- Purpose: connect a vacuum oven's chamber to the dial gauge on its front panel. It passes on pressure only; the gauge draws no steady flow.
- Datum: floor of the chamber's socket, y rearward, z up. This socket opens to the rear.
- The gauge's socket lies straight ahead in the same upright plane. Its floor is at y -333.5, z 188.5, and it also opens to the rear.
- Both sockets are 8 mm deep and belong to compression fittings for 8 mm pipe, with nuts 14 mm long.
- On the way up, the pipe passes a deck at z 121 through a slot 11 mm wide, open to the rear from y 40. The housing's rear wall stands at y 71.5.
- Two 8 mm pipes cross the plane at z 165, y -85 and y -165.
- 2,000 are needed a year.
- The chamber's socket shifts by up to 2 mm in the heat. The chamber is stainless steel, works at up to 250 °C, and is bolted down in front of this socket, at the farthest 284.5 mm to its side. The pipe holds vacuum against 0.101 MPa and meets water and ethanol vapour.

Since both sockets lie in one upright plane, two bends are enough, and the pipe stays flat: back out of the chamber's socket, up through the deck, then forward to the gauge.

I bend it from soft copper tube, 8 x 1 mm. The outside suits the fittings, whose olives bite into soft copper. The 6 mm bore isn't critical, as hardly any gas flows. Outside pressure gives 0.101 x 4 / 1 = 0.4 MPa in the wall, which is negligible.

The bends have a radius of 20 mm. The riser stands at y 45.5, in the middle of the round end of the deck's slot, with 1.5 mm to its edge. In the heat the chamber's socket moves upward and rearward, where the slot is open, and sideways by at most 284.5 x 0.000017 x 230 = 1.1 mm, so the riser stays clear of the deck. The upper leg runs at the gauge's own height, z 188.5, and clears the two crossing pipes by 23.5 - 8 = 15.5 mm.

Behind the chamber's socket, 17.5 mm is left straight for sliding the 14 mm nut back. The long riser and upper leg flex as the chamber moves.

The part in FreeCAD (millimetres):

```python
"""Gauge pipe."""

import math

import FreeCAD as App
import Part
from FreeCAD import Vector

FOOT_H = 25
BASE_H, SHELL_H, HEAD_H = 30, 416, 135
SHELL_Z = FOOT_H + BASE_H
HEAD_Z = SHELL_Z + SHELL_H
PANEL_Z = HEAD_Z + HEAD_H / 2  # height of the gauge's middle
FASCIA_D = 65
FOIL = 0.5
FACE_Y = -FASCIA_D - FOIL
ROOM_D = 300
WALL = 2.5
RIM_Y = -26
BACK_Y = RIM_Y + ROOM_D
BACK_OUT = BACK_Y + WALL
SEAL_T = 1.5
SOCKET = 8
PIPE_D, PIPE_WALL, PIPE_R = 8, 1, 20
STUB_L = 54
STUB_Z = 350
STUB_MOUTH, RISER_Y = BACK_OUT + STUB_L, 368
GAUGE_X = -95
GAUGE_DEEP = 24
GAUGE_NECK = 8
GAUGE_UNION_L = 30
GAUGE_SOCKET = 12
GAUGE_THREAD = 11
GAUGE_SEAT = GAUGE_DEEP + GAUGE_NECK + GAUGE_THREAD
GAUGE_MOUTH = FACE_Y + GAUGE_SEAT + SEAL_T - GAUGE_SOCKET + GAUGE_UNION_L


def pipe_way(stub_x, *points):
    start = Vector(stub_x, STUB_MOUTH - SOCKET, STUB_Z)
    return [Vector(p) - start for p in (start, (stub_x, RISER_Y, STUB_Z), (stub_x, RISER_Y, points[0][2]), *points)]


def gauge_way():
    return pipe_way(GAUGE_X, (GAUGE_X, GAUGE_MOUTH - SOCKET, PANEL_Z))


def rounded_path(points, radius):
    """Wire through the points, with its right-angled corners rounded."""
    edges = []
    last = points[0]
    for before, corner, after in zip(points, points[1:], points[2:]):
        a = (before - corner).normalize() * radius
        b = (after - corner).normalize() * radius
        middle = corner + (a + b) * (1 - math.sqrt(0.5))
        edges.append(Part.makeLine(last, corner + a))
        edges.append(Part.Arc(corner + a, middle, corner + b).toShape())
        last = corner + b
    edges.append(Part.makeLine(last, points[-1]))
    return Part.Wire(edges)


points = gauge_way()
radius = PIPE_R
d = PIPE_D
wall = PIPE_WALL

path = rounded_path(points, radius)
direction = points[1] - points[0]
outside = Part.Wire(Part.makeCircle(d / 2, points[0], direction))
bore = Part.Wire(Part.makeCircle(d / 2 - wall, points[0], direction))
body = path.makePipeShell([outside], True, False).cut(path.makePipeShell([bore], True, False))

result = body
Part.show(result)
```
